Inside a thermostatic shower valve, a sliding shuttle shares out hot and cold. This part houses it and provides the hot seat. Distances run along the main axis from the plane of the supply ports, plus toward the front.

- Valve body: 43 mm bore from −15 to +16, 44.5 mm from +18 to the front at +28, open room behind to −38. Up to +8 this room runs on above and below, and the bore is only two pads, left and right, each 25 mm wide. An 11 mm supply port on each side at 0.
- Shuttle: 25.93 mm diameter, 16 mm long, O-ring 23.5 × 1.5 at its middle, moving 0.5 mm each way from 0. Hot goes to its rear end, cold to its front.
- A head with the cold seat at +8.5 closes the front on M30 × 1. A 28 × 1.5 O-ring just behind its flange seals in the shell's mouth.
- Return spring: 13 mm outside, 51 N, seated at −30, round a 9 mm wax bulb that ends at −22. Mixed water leaves here.
- 10 bar pushes it forward with 1.45 kN. A screw from below with a 5.5 mm dog, at +22.5, holds it.
- It must also work with the supplies swapped.
- Yearly need: 20,000.

Swapped supplies settle the layout: everything that meets the body is repeated half a turn round. There are two port pockets, left and right, and two 5.6 mm holes for the dog, above and below. Turned half round, the shell fits again with hot from the other side.

It is turned from CW617N brass on an automatic lathe, with the pockets, slots and windows milled.

The shuttle slides in a 26 mm land, with a lead-in for its O-ring. On each side of the land a 33 mm ring room spreads the water all round. Each port slot opens into its own room, hot behind and cold in front. The hot seat is a flat face at −8.5, which gives the shuttle its 0.5 mm.

Each pocket is 23 × 18 mm, with its floor 18 mm from the axis. A moulded seal in it presses on the body's bore. An O-ring at +14.2 closes the front.

Behind the seat a narrower cage holds the spring, and two 7 mm long windows let the mixed water out.

The model, in CadQuery:

```python
"""Cartridge shell. Holds the hot seat. Its hot and cold ports lie opposite, as do the holes for the retaining screw: turned half round, it suits crossed supplies."""

import cadquery as cq

INLET_DEPTH = 43
PLAY = 0.2  # on the diameter of pieces that are pushed together
M30 = (30, 1)
SHELL_RING = (40, 2)
GROOVE_W = {1.5: 2, 2: 2.65}  # by cord
BODY_L = 71
BORE_D = 43
MOUTH_D = 44.5
BORE_LEAD = (59, 61)
KEEPER_DEPTH = 65.5
DOG_HOLE = 5.6
DOG_FLOOR = 18.5
MOUTH_L = 3
LEAD_L = 1.4  # a lead-in of 20 degrees for an O-ring, 1 mm wider than its bore
STROKE = 1
SHUTTLE_BORE = 26
SHUTTLE_L = 16
SEAT, LAND, RING_ROOM = (SHUTTLE_L + STROKE) / 2, 4, 33  # the shuttle's land reaches so far each way, with a ring room at each end
SHELL_BACK, SHELL_STEP, SHELL_RELIEF, SHELL_GROOVE, SHELL_FRONT = -33, -14, 12, 14.2, BODY_L - INLET_DEPTH
CAGE_D, CAGE_BORE, CAGE_FLOOR, CAGE_HOLE, SPRING_SEAT_D, SPRING_FLOOR = 25, 20, -28, 8, 13.5, -30
CAGE_WINDOW = (-27, 7, 6.5)  # from, width, off the axis
POCKET, POCKET_FLOOR, PORT_SLOT, PORT_LEVEL = (23, 18, 5.5), 18, (12.5, 4), (LAND + SEAT) / 2  # pocket: length, width, corner


def turn(*corners):
    """A solid turned about Z from half a section with corners (diameter, z)."""
    return (
        cq.Workplane("XZ")
        .polyline([(d / 2, z) for d, z in corners])
        .close()
        .revolve(360, (0, 0, 0), (0, 1, 0))
    )


def bore(d, start, end):
    return cq.Workplane("XY", origin=(0, 0, start)).circle(d / 2).extrude(end - start)


def ring_groove(ring, middle):
    d, width = ring[0], GROOVE_W[ring[1]]
    return (
        cq.Workplane("XY", origin=(0, 0, middle - width / 2))
        .circle(d / 2 + 4)
        .circle(d / 2)
        .extrude(width)
    )


def ring_seat(d, face, length):
    return turn((0, face - length), (d, face - length), (d, face - 0.5), (d + 1, face), (0, face))


def windows(start, width, off):
    x = off + BORE_D / 2
    return (
        cq.Workplane("XY", origin=(0, 0, start))
        .pushPoints([(x, 0), (-x, 0)])
        .box(BORE_D, BORE_D, width, centered=(True, True, False))
    )


shoulder, keeper = BORE_LEAD[1] - PLAY - INLET_DEPTH, KEEPER_DEPTH - INLET_DEPTH
body_d, mouth_d = BORE_D - PLAY, MOUTH_D - PLAY

shell = turn(
    (CAGE_HOLE, SHELL_BACK),
    (CAGE_D - 1, SHELL_BACK),
    (CAGE_D, SHELL_BACK + 0.5),
    (CAGE_D, SHELL_STEP),
    (body_d - 2, SHELL_STEP),
    (body_d, SHELL_STEP + 1),
    (body_d, shoulder),
    (mouth_d, shoulder),
    (mouth_d, SHELL_FRONT - 0.5),
    (mouth_d - 1, SHELL_FRONT),
    (M30[0], SHELL_FRONT),
    (M30[0], LAND),
    (SHUTTLE_BORE + 1, LAND),
    (SHUTTLE_BORE, LAND - LEAD_L),
    (SHUTTLE_BORE, -SEAT),
    (CAGE_BORE, -SEAT),
    (CAGE_BORE, CAGE_FLOOR),
    (SPRING_SEAT_D, CAGE_FLOOR),
    (SPRING_SEAT_D, SPRING_FLOOR),
    (CAGE_HOLE, SPRING_FLOOR),
)
shell = (
    shell.cut(ring_seat(M30[0] + 0.5, SHELL_FRONT, MOUTH_L))
    .cut(bore(RING_ROOM, -SEAT, -LAND))
    .cut(bore(RING_ROOM, LAND, SHELL_RELIEF))
    .cut(ring_groove(SHELL_RING, SHELL_GROOVE))
    .cut(windows(*CAGE_WINDOW))
)

length, width, corner = POCKET
for side in (-1, 1):
    pocket = (
        cq.Workplane("XY")
        .box(BORE_D, width, length)
        .edges("|X")
        .fillet(corner)
        .translate((side * (POCKET_FLOOR + BORE_D / 2), 0, 0))
    )
    port = (
        cq.Workplane("YZ", origin=(side * (SHUTTLE_BORE / 2 + 1), 0, side * PORT_LEVEL))
        .slot2D(*PORT_SLOT)
        .extrude(side * BORE_D)
    )
    shell = shell.cut(pocket).cut(port)

dog_hole = turn((0, DOG_FLOOR - 0.3 * DOG_HOLE), (DOG_HOLE, DOG_FLOOR), (DOG_HOLE, BORE_D), (0, BORE_D))
for angle in (-90, 90):
    shell = shell.cut(dog_hole.rotate((0, 0, 0), (1, 0, 0), angle).translate((0, 0, keeper)))

result = shell
```
